Turned by hand, this part pulls a nut that raises a trailer's tipping body. Lengths run forward from the rear face of its ball bearing, which has a 10 mm bore and is 8 mm wide. An M10 locknut clamps the bearing from behind, against a sleeve of 10.2 mm bore and an M10 nut that ends at 45.5. The M10 × 1.5 lift nut travels between 82 and 314, and two thin M10 stop nuts end at 334. A plain bush of 10.2 mm bore sits from 358 to 374. The hand works in an opening from 421 to 597, 106 mm to each side; the body overhead reaches to 448. A loose finger grip, 30 mm long with a 10.4 mm bore, goes on the end with an M10 locknut. Turning takes up to 0.8 N m and should need less than 15 N; a rough hand may push 100 N. Damp and sandy; five a year.

Every neighbour takes 10 mm, so screw and crank can be one round bar with no joint to work loose. I use S355, threaded at both ends, bent twice and zinc plated against damp.

The throw is 60 mm: 0.8 N m then needs 13 N, and a 23 mm grip still leaves 34 mm for knuckles beside it. The arm starts 498 mm ahead of the bearing's rear face, clear of the body, and leans forward at 75 degrees to the shaft, with bends of 15 mm radius.

The main thread is 360 mm long. It starts 16 mm behind the bearing's face, enough for the locknut, and ends at 344, just past the stop nuts, so the bush runs on plain bar. A further 15 mm of thread takes the grip's nut.

A rough 100 N, 172 mm ahead of the bush, bends the main thread's front end with 17.2 × 340 / 370 = 15.8 N m. On its 8.2 mm core that is 290 MPa. Against a stop the same push also twists it with 6 N m, or 55 MPa of shear; together that is √(290² + 3 × 55²) = 305 MPa, below the steel's 355.

The part in CadQuery (millimetres):

```python
"""Crank screw. Lead screw and crank in one rod: M10 from its rear end, and M10 again for the grip's nut.

y runs forward along the shaft; the bearing's rear face is at y = 104.3.
"""

from math import cos, radians, sin, tan
import cadquery as cq

LEAD = 0.5
SCREW_START = 88
SCREW_D = 10
CRANK_Y = 602
CRANK_THROW = 60
CRANK_BEND = 75
CRANK_R = 15
CRANK_END = 678
CRANK_ARM = CRANK_THROW / sin(radians(CRANK_BEND))
CRANK_ELBOW_Y = CRANK_Y + CRANK_ARM * cos(radians(CRANK_BEND))

# each bend starts and ends this far from its corner
SETBACK = CRANK_R * tan(radians(CRANK_BEND / 2))
DX = SETBACK * sin(radians(CRANK_BEND))
DY = SETBACK * cos(radians(CRANK_BEND))

path = (
    cq.Workplane("XY")
    .moveTo(0, SCREW_START)
    .lineTo(0, CRANK_Y - SETBACK)
    .tangentArcPoint((DX, CRANK_Y + DY), relative=False)
    .lineTo(CRANK_THROW - DX, CRANK_ELBOW_Y - DY)
    .tangentArcPoint((CRANK_THROW, CRANK_ELBOW_Y + SETBACK), relative=False)
    .lineTo(CRANK_THROW, CRANK_END)
)

result = (
    cq.Workplane("XZ", origin=(0, SCREW_START, 0))
    .circle(SCREW_D / 2)
    .sweep(path)
    .faces("%PLANE")
    .edges()
    .chamfer(LEAD)
)
```
